This rotary spool meters the oil that brakes a prosthetic knee as it straightens. It turns in a 6 mm reamed bore that runs from 8.4 to 34.1 mm behind the motor plate's face; two opposed 3 mm ports at 29 mm bring oil at up to 12.5 MPa, and a 3.3 mm port at 14 mm takes it to the accumulator. A hub with a slot 2 mm wide, from 6.6 to 8.2 mm, drives it with 0.03 N·m; with the valve open, the slot stands 32° from the line of the ports, anticlockwise seen from the spool's inner end. It closes anticlockwise within 116°, the first half for free swing and the second for fine braking. One is needed per leg, 1,000 a year.

Only 0.03 N·m is available against 12.5 MPa, so pressure must not press the spool against its bore. A 2.5 mm cross hole meets both opposed ports at once, and a shallow groove beside it joins them, so the side forces cancel.

Oil runs in through the cross hole, down a 2.8 mm axial bore and out through a second cross hole into a neck at the accumulator's port.

The main hole closes after about 54°: 24.6° for its own half-width and 30° for the port's. Two slits, 0.5 mm wide and deepening to 0.45 mm toward the hole, then meter the braking until about 107°.

The spool is turned from stainless 420, induction hardened and ground to 5.99 mm. An O-ring groove seals the stem. The 1.88 mm tang lies loose in the hub's slot, so a small misalignment of the motor can't jam the spool; the price is a little backlash.

CAD program (CadQuery, mm):

```python
"""Extension rotary valve."""

import math
import cadquery as cq

HUB_TO = 8.2
SLOT_W = 2
SLOT_DEEP = 1.6
TANG_PLAY = 0.12
SPOOL_D = 6
SPOOL_L = 33.5
VALVE_TRAVEL = 116
VALVE_OPEN, STOP_SIDE = (0, 90), (270, 90)  # flexion, extension: the line of its two ports, and where its stop screw stands
CROSS_D, CROSS_Z, NECK_Z = 2.5, 28.3, 14  # the cross holes at the ports and in the neck
TAPER_W, TAPER_DEEP, TAPER_FROM, TAPER_TO = 0.5, 0.45, -80, -22  # two slits that deepen toward the cross hole: yielding at 30 to 120 degrees a second takes 23 degrees of the valve
NOTCH_TURNS = [stop - start - VALVE_TRAVEL / 2 for stop, start in zip(STOP_SIDE, VALVE_OPEN)]
SPOOL_LAND = SPOOL_D - 0.01  # ground, in a reamed bore
SPOOL_FROM = HUB_TO - SLOT_DEEP + 0.1
SPOOL_EDGE = 0.3
SPOOL_GROOVES = [(4.35, 9.5, 10.9), (4.6, 12, 16.2), (4.8, 30.1, 31)]  # stem seal; neck at the accumulator's port; joins the two ports
BORE_D, BORE_TO = 2.8, NECK_Z - 1

POINT = 0.3  # a drill's cone in diameters


def polar(radius, angle):
    return radius * math.cos(math.radians(angle)), radius * math.sin(math.radians(angle))


def taper_floor():
    """Three points, as (radius, angle), on the arc that is a metering slit's floor."""
    return [(SPOOL_LAND / 2 - share * TAPER_DEEP, TAPER_FROM + share * (TAPER_TO - TAPER_FROM)) for share in (-0.2, 0.4, 1)]


notch_turn = NOTCH_TURNS[1]

spool = (
    cq.Workplane("XY", origin=(0, 0, SPOOL_FROM))
    .circle(SPOOL_LAND / 2)
    .extrude(SPOOL_L - SPOOL_FROM)
    .faces("<Z or >Z")
    .edges()
    .chamfer(SPOOL_EDGE)
)

for d, start, end in SPOOL_GROOVES:
    spool = spool.cut(cq.Workplane("XY", origin=(0, 0, start)).circle(SPOOL_D).circle(d / 2).extrude(end - start))

(r0, a0), (r1, a1), (r2, a2) = taper_floor()
slit = (
    cq.Workplane("XY", origin=(0, 0, CROSS_Z - TAPER_W / 2))
    .moveTo(*polar(r0, a0))
    .threePointArc(polar(r1, a1), polar(r2, a2))
    .lineTo(*polar(1.6 * r2, a2 + 25))
    .lineTo(*polar(2 * r1, a1))
    .lineTo(*polar(2 * r0, a0))
    .close()
    .extrude(TAPER_W)
)
spool = spool.cut(slit).cut(slit.rotate((0, 0, 0), (0, 0, 1), 180))

# leaves the tang
notch_x = (SLOT_W - TANG_PLAY) / 2 + SPOOL_D / 2
notches = (
    cq.Workplane("XY")
    .pushPoints([(-notch_x, 0), (notch_x, 0)])
    .rect(SPOOL_D, 2 * SPOOL_D)
    .extrude(HUB_TO)
    .rotate((0, 0, 0), (0, 0, 1), notch_turn)
)
spool = spool.cut(notches)

bore = (
    cq.Workplane("XZ")
    .polyline([(0, SPOOL_L), (BORE_D / 2, SPOOL_L), (BORE_D / 2, BORE_TO), (0, BORE_TO - POINT * BORE_D)])
    .close()
    .revolve(360, (0, 0), (0, 1))
)
cross_holes = (
    cq.Workplane("YZ")
    .pushPoints([(0, NECK_Z), (0, CROSS_Z)])
    .circle(CROSS_D / 2)
    .extrude(SPOOL_D, both=True)
)
spool = spool.cut(bore).cut(cross_holes)

result = spool
```
